- Purpose: hangs a spray atomizer's tube under the motor clamp of a drone's arm.
- Datum: where the tube's upright axis crosses the arm's axis; x toward the arm's tip.
- Clamp: a lug 16 mm thick, down to z = -36, with M4 holes across it at x = 18 and 38, z = -29. The lug's near end is at x = 2. The clamp's own M4 screws cross the lug at x = 8, 28 and 48, also at z = -29; their heads, 7 mm across and 4 mm high, stand on its -y face and must stay clear.
- Tube: 22 mm outside, 19 inside, with a 4.5 mm cross hole along y at z = -61.
- A 3 mm lead comes from the tip along the lug's underside and must enter the tube from above.
- Load: about 0.3 kg, centred near z = -285; a hard landing gives 9 N in any direction.
- Vibration, sun and chemicals.
- 120 a year.

The load is small: 9 N sideways makes 2.3 N m at the clamp, or 115 N on each of two bolts 20 mm apart. What costs effort is the shape, with a fork, a socket and a hidden lead. Sintered PA12 gives all three in one piece without tooling, and its toughness suits vibration.

Two pairs of ears straddle the lug in a slot of 16.2 mm, each ear 3.9 mm thick, and M4 bolts pass right through. The ears are 11 mm wide, which leaves 1 mm to the heads of the clamp's screws beside them. An 8 mm bar under the lug joins them to the socket.

The socket has a 22.3 mm bore and grips 28 mm of tube, which stops against a shoulder at z = -44. The wall is about 4 mm, with a thicker collar at the mouth, where the tube levers hardest. One cross bolt keeps the tube in.

A channel 5 mm wide and deep runs along the bar's underside into the socket's top, so the lead is sheltered from above and from both sides.

The part in CadQuery (millimetres):

```python
"""Front stalk bracket."""

import cadquery as cq

CLEAR = {3: 3.4, 4: 4.5, 5: 5.5, 6: 6.6}  # ISO 273 medium
LUG_HALF = 8
LUG_DROP = 36
LUG_SCREW_Z = -29
BRACKET_SCREW_X = (-32, -12)
STALK_WALL = 1.5
STALK_SEAT = -44
STALK_X = -50
STALK_D = 22
SOCKET_END = -72
BOLT_Z = -61
SLIP = 0.3
BRACKET_EAR = 4

socket, half = STALK_D + 8, LUG_HALF + BRACKET_EAR
ears = [x - STALK_X for x in BRACKET_SCREW_X]
x_min, x_max = min(ears[0] - 6, -8), ears[1] + 6

plate = (
    cq.Workplane("XY", origin=((x_min + x_max) / 2, 0, STALK_SEAT))
    .box(x_max - x_min, 2 * half, -LUG_DROP - STALK_SEAT, centered=(True, True, False))
    .edges("|Z")
    .fillet(2)
)

ear_height = LUG_SCREW_Z + 5.5 + LUG_DROP
lugs = (
    cq.Workplane("XY", origin=(0, 0, -LUG_DROP))
    .pushPoints([(x, 0) for x in ears])
    .box(11, 2 * half, ear_height, centered=(True, True, False))
    .edges("|Y and >Z")
    .fillet(4)
)
screws = (
    cq.Workplane("XZ")
    .pushPoints([(x, LUG_SCREW_Z) for x in ears])
    .circle(CLEAR[4] / 2)
    .extrude(half + 1, both=True)
)
gap = cq.Workplane("XY", origin=(sum(ears) / 2, 0, -LUG_DROP)).box(
    ears[1] - ears[0] + 12, 2 * LUG_HALF + 0.2, LUG_DROP, centered=(True, True, False)
)
lugs = lugs.cut(screws).cut(gap)

tube = (
    cq.Workplane("XY", origin=(0, 0, SOCKET_END))
    .circle(socket / 2)
    .extrude(-LUG_DROP - SOCKET_END)
)
web = (
    cq.Workplane("XZ")
    .polyline([(-13, STALK_SEAT), (-8, SOCKET_END), (8, SOCKET_END), (13, STALK_SEAT)])
    .close()
    .extrude((socket + 2) / 2, both=True)
    .edges("|Y and <Z")
    .fillet(5)
)
collar = cq.Workplane("XY", origin=(0, 0, SOCKET_END)).circle((socket + 7) / 2).extrude(5)

bore = (
    cq.Workplane("XY", origin=(0, 0, SOCKET_END))
    .circle((STALK_D + SLIP) / 2)
    .extrude(STALK_SEAT - SOCKET_END)
)
wire_hole = (
    cq.Workplane("XY", origin=(0, 0, STALK_SEAT))
    .circle((STALK_D - 2 * STALK_WALL) / 2)
    .extrude(6)
)
wire_slot = cq.Workplane("XY", origin=(0, 0, STALK_SEAT)).box(
    70, 5, 5, centered=(False, True, False)
)
bolt = (
    cq.Workplane("XZ", origin=(0, 0, BOLT_Z))
    .circle(CLEAR[4] / 2)
    .extrude(socket, both=True)
)

result = (
    plate.union(lugs)
    .union(tube)
    .union(web)
    .union(collar)
    .cut(bore)
    .cut(wire_hole)
    .cut(wire_slot)
    .cut(bolt)
)
```
